In a leg-driven arm trainer, this pin is the hinge between the eye at a long crank's tip and a steel wedge that carries the user's hand. Datum: the wedge's rear face.

- The wedge has a blind 12.7 mm bore, and the pin must be fast in it. A 4 mm hole from the wedge's front opens into the bore's floor, for a punch. The bore may be up to 15.5 mm deep.
- Behind the wedge sits the crank's eye, 17 mm wide, with two half-inch bushes. Their 1.2 mm flanges stand out on both sides. Allow 0.25 mm of play at each flange.
- The pin also keeps the eye from sliding off to the rear.
- The hand's load bends the pin with up to 20 N m at the datum, once each 19 s loop.
- It must come out for new bushes. 40 a year.

The bushes set the journal at 12.66 mm, so the bending stress follows: 20 N m / 199 mm³ = 100 MPa at the wedge's face. It changes with every loop, so I choose 42CrMo4 and keep that section free of steps and holes.

The pin is turned from bar in one go and parted off. Its journal is 34.4 mm long: 14.5 mm in the wedge, and 19.9 mm for the eye, its two flanges and their play. A head of 17 mm diameter and 2 mm thickness bears on the rear flange and holds the eye on.

A 5 mm spring pin locks it in the wedge. The cross hole lies 8.5 mm inside the face, where the bore already supports the pin. With the spring pin driven out, a punch through the wedge's 4 mm hole drives the crank pin out to the rear.

The part in CadQuery (millimetres):

```python
"""Crank pin."""

import cadquery as cq

ROD = 12.7
JOURNAL = 12.66  # runs in a 1/2 inch bush, slips into a 12.7 H7 bore
EDGE = 0.5  # lead-in chamfers
PINNED_PLAY = 0.25
BUSH_T = 1.2
THRUST = BUSH_T + PINNED_PLAY  # from a bush's housing to what turns beside it
PIN_D = 5
BUSH_EYE_W = 17
WEDGE_T = 18
WEDGE_BOSS = 2.5  # keeps the loaded hand arm clear of the crank rod as they cross
WEDGE_BACK = -WEDGE_T / 2 - WEDGE_BOSS
CRANK_PIN_GRIP, CRANK_PIN_HEAD, CRANK_PIN_HEAD_T, WEDGE_PIN_Z = 14.5, 17, 2, -3  # fast in the wedge, running in the crank's eye


def cross_hole(z, across, d=PIN_D):
    """A pin's hole along Y, through a piece of that width."""
    return cq.Workplane("XZ", origin=(0, 0, z)).circle(d / 2).extrude(across / 2 + 1, both=True)


CRANK_PIN_TIP, CRANK_PIN_NECK = WEDGE_BACK + CRANK_PIN_GRIP, WEDGE_BACK - BUSH_EYE_W - 2 * THRUST  # from the wedge's middle
CRANK_PIN_END = CRANK_PIN_NECK - CRANK_PIN_HEAD_T

pin = (
    cq.Workplane("XY", origin=(0, 0, CRANK_PIN_END))
    .circle(CRANK_PIN_HEAD / 2)
    .extrude(CRANK_PIN_HEAD_T)
    .faces(">Z")
    .workplane()
    .circle(JOURNAL / 2)
    .extrude(CRANK_PIN_TIP - CRANK_PIN_NECK)
    .faces("<Z or >Z")
    .edges()
    .chamfer(EDGE)
    .cut(cross_hole(WEDGE_PIN_Z, ROD))
)

result = pin
```
